This piece closes the gear chamber of a robot's elbow and carries the forearm's front bearing. Datum: the housing's joint face and the forearm's axis.

- Chamber mouth: circles of 86 mm radius on the axis and 56 mm on the layshaft, which lies 89.9 mm off at −38°. It holds oil.
- Housing threads, M8: at 96 mm radius, at 38, 80, 122, 164, 206 and 257°; at 66 mm round the layshaft, at −92, −38 and 16°.
- Pins of 8 mm: 96 mm at 143°, and 66 mm round the layshaft at −10°.
- Layshaft bearing cup: 26 × 19 mm, centred 0.3 mm off the layshaft toward −128°; 8 mm stem through 8 mm of wall to an outside nut.
- Front bearing 80 × 110 × 16 mm, its front face at 186 mm, up to 17.6 kN radially, 40 K warming.
- Bearing cap: six M5 on 125 mm, first at 30°; O-ring 110 × 2.
- Oil plug into the chamber: M10 with a 14 mm collar, 128 mm from the axis at −46°.
- Shaft nut behind the bearing: 98 mm across.
- 1,500 a year.

The bearing sits 186 mm in front of the housing, so its load bends the piece like a short cantilever. A hollow cone suits that: about 200 mm across at the foot and 141 mm at the bearing. It is cast in A356 round a core, poured flange up, and milled from both ends.

The M8 heads sink into pockets cut in the cone's foot. The ring left inside them, 176 mm outside and 148 mm inside, is the weakest section. It sees 17.6 kN × 158 mm = 2.8 kNm, or 10 MPa.

The flange follows the chamber's outline, 19 mm wider all round, and is up to 28 mm thick, with 18 mm under the bolt heads. A groove for a 1.5 mm O-ring runs inside the bolts. The bearing seat is bored 0.06 mm tight, because aluminium grows away from a 110 mm steel ring by 0.05 mm over 40 K. The cup's nut lies in a recess open to the front, which thins the ring to 6 mm at one place.

The part in CadQuery (millimetres):

```python
"""Nose. z runs forward along the forearm's axis; the joint face is at z = 95, so a height from that face is z - 95."""

import math
import cadquery as cq

PITCH = {5: 0.8}
CLEAR = {8: 9}
HEAD_SEAT = {8: 16}
BACKLASH = 0.06


def polar(r, angle, x=0, y=0):
    return x + r * math.cos(math.radians(angle)), y + r * math.sin(math.radians(angle))


def ring(d, count, start=0):
    return tuple(polar(d / 2, start + 360 * k / count) for k in range(count))


def grown(outline, by):
    return [(x, y, r + by) for x, y, r in outline]


STOCK = 3
NOSE_X = 95
NOSE_OIL = (polar(128, -46),)
GEAR_MODULE, PINION_TEETH, WHEEL_TEETH = 1.5, 12, 108
LAY_ANGLE = -38
SET_PLAY = 0.08  # the play of the layshaft's mesh; it takes 0.1 of runout, and is set at the tightest place of a turn
# A mesh that is set by an eccentric stands closer, by what takes its play down to the one given.
LAY_AT = polar(GEAR_MODULE * (PINION_TEETH + WHEEL_TEETH) / 2 - (BACKLASH - SET_PLAY / 2) / math.tan(math.radians(20)), LAY_ANGLE)
CUP_D = 26
CUP_LENGTH = 19
CUP_WALL = 8
CUP_THROW = 0.3
STEM_D = 8
CUP_AT = polar(-CUP_THROW, LAY_ANGLE + 90, *LAY_AT)
GEAR_CHAMBER = [(0, 0, 86), (*LAY_AT, 56)]
NOSE_OUTLINE, NOSE_CORD = grown(GEAR_CHAMBER, 19), grown(GEAR_CHAMBER, 2.5)
NOSE_BOLTS = tuple(polar(96, a) for a in (38, 80, 122, 164, 206, 257)) + tuple(polar(66, a, *LAY_AT) for a in (-92, -38, 16))
NOSE_DOWELS = (polar(96, 143), polar(66, -10, *LAY_AT))
NOSE_SEAT = 113
NOSE_END = 281
CAP_BOLTS = ring(125, 6, 30)
BEARING_OUTSIDE, BEARING_WIDTH = 110, 16  # 61916
SHRUNK = 0.06  # interference of a large ring in aluminium, which still grips 40 K warmer


def hull(outline, z):
    """The closed outline round two circles, at height z."""
    (ax, ay, ar), (bx, by, br) = outline
    angle = math.degrees(math.atan2(by - ay, bx - ax))
    lean = math.degrees(math.acos((ar - br) / math.hypot(bx - ax, by - ay)))
    return (
        cq.Workplane("XY", origin=(0, 0, z))
        .moveTo(*polar(ar, angle + lean, ax, ay))
        .threePointArc(polar(ar, angle + 180, ax, ay), polar(ar, angle - lean, ax, ay))
        .lineTo(*polar(br, angle - lean, bx, by))
        .threePointArc(polar(br, angle, bx, by), polar(br, angle + lean, bx, by))
        .close()
    )


def rods(d, z0, z1, spots):
    return cq.Workplane("XY", origin=(0, 0, z0)).pushPoints(spots).circle(d / 2).extrude(z1 - z0)


def revolved(points):
    """A solid of revolution about z through (radius, z) points."""
    return cq.Workplane("XZ").polyline(points).close().revolve(360, (0, 0, 0), (0, 1, 0))


def blind_hole(d, depth, drill, drill_depth, z, way):
    """A threaded or reamed hole from height z, with the drill's deeper end; way is 1 for up and -1 for down."""
    tip = drill_depth + drill / 2 * math.tan(math.radians(20))
    points = [(0, 0), (d / 2, 0), (d / 2, depth), (drill / 2, depth), (drill / 2, drill_depth), (0, tip)]
    return revolved([(r, z + way * h) for r, h in points])


# nose body
flange = cq.Solid.makeLoft(
    [hull(grown(NOSE_OUTLINE, by), z).val()
     for z, by in ((NOSE_X - STOCK, 0.5), (102, -0.2), (111, -1.6), (118, -5.5), (123, -14))],
    False,
)
shell = (
    cq.Workplane("XZ")
    .moveTo(0, 112)
    .lineTo(100, 112)
    .spline([(97, 135), (91, 175), (81, 230), (70, NOSE_END + STOCK)], includeCurrent=True)
    .lineTo(0, NOSE_END + STOCK)
    .close()
    .revolve(360, (0, 0, 0), (0, 1, 0))
)
nose = cq.Workplane(obj=flange).union(shell)

# nose room
section = cq.Sketch().polygon([
    (0, NOSE_X - STOCK - 1), (68, NOSE_X - STOCK - 1), (68, 110), (74, 122), (72, 180), (62, 246), (51, 256),
    (51, NOSE_END + STOCK + 1), (0, NOSE_END + STOCK + 1), (0, NOSE_X - STOCK - 1),
])
for r, z, radius in ((68, 110, 6), (74, 122, 8), (72, 180, 30), (62, 246, 8)):
    section = section.reset().vertices(cq.selectors.NearestToPointSelector((r, z, 0))).fillet(radius)
section = section.reset()
nose = nose.cut(cq.Workplane("XZ").placeSketch(section).revolve(360, (0, 0, 0), (0, 1, 0)))

# joint face
nose = nose.cut(hull(grown(NOSE_OUTLINE, 2), NOSE_X - 4).extrude(4))

# The seat of an eccentric cup, and behind it that of its nut.
stem_z = NOSE_X + CUP_LENGTH
nut_z = stem_z + CUP_WALL
cup = revolved([
    (0, NOSE_X), (CUP_D / 2 + 0.5, NOSE_X), (CUP_D / 2, NOSE_X + 0.5), (CUP_D / 2, stem_z),
    (STEM_D / 2 + 0.1, stem_z), (STEM_D / 2 + 0.1, nut_z), (10, nut_z), (10, nut_z + 115), (0, nut_z + 115),
])
nose = nose.cut(cup.translate((*CUP_AT, 0)))

# O-ring groove, for a 1.5 mm O-ring
groove = hull(grown(NOSE_CORD, 1), NOSE_X).extrude(1.15).cut(hull(grown(NOSE_CORD, -1), NOSE_X).extrude(1.15))
nose = nose.cut(groove)

# nose bolts
nose = nose.cut(rods(CLEAR[8], NOSE_X, NOSE_SEAT, NOSE_BOLTS))

# dowels
dowel = blind_hole(8, 10.5, 7.8, 11.1, NOSE_X, 1)
for x, y in NOSE_DOWELS:
    nose = nose.cut(dowel.translate((x, y, 0)))

# face for the cap
nose = nose.cut(rods(146, NOSE_END, NOSE_END + 4, [(0, 0)]))

# O-ring recess and front bearing seat
recess_r = (BEARING_OUTSIDE + 5.4) / 2
recess_z = NOSE_END - 1.6
seat_r = (BEARING_OUTSIDE - SHRUNK) / 2
seat_z = NOSE_END - BEARING_WIDTH
nose = nose.cut(revolved([
    (0, seat_z), (seat_r, seat_z), (seat_r, recess_z - 0.5), (seat_r + 0.5, recess_z),
    (recess_r, recess_z), (recess_r, NOSE_END + 4), (0, NOSE_END + 4),
]))

# cap screws
cap_screw = blind_hole(5, 11, 4.2, 11 + 2.5 * PITCH[5], NOSE_END, -1)
for x, y in CAP_BOLTS:
    nose = nose.cut(cap_screw.translate((x, y, 0)))

# bolt recesses
nose = nose.cut(rods(HEAD_SEAT[8], NOSE_SEAT, NOSE_SEAT + 85, NOSE_BOLTS))

# oil plug seat and oil plug
nose = nose.cut(rods(17, NOSE_SEAT, NOSE_SEAT + 14, NOSE_OIL))
nose = nose.cut(rods(10, NOSE_X, NOSE_SEAT + 3, NOSE_OIL))

result = nose
```
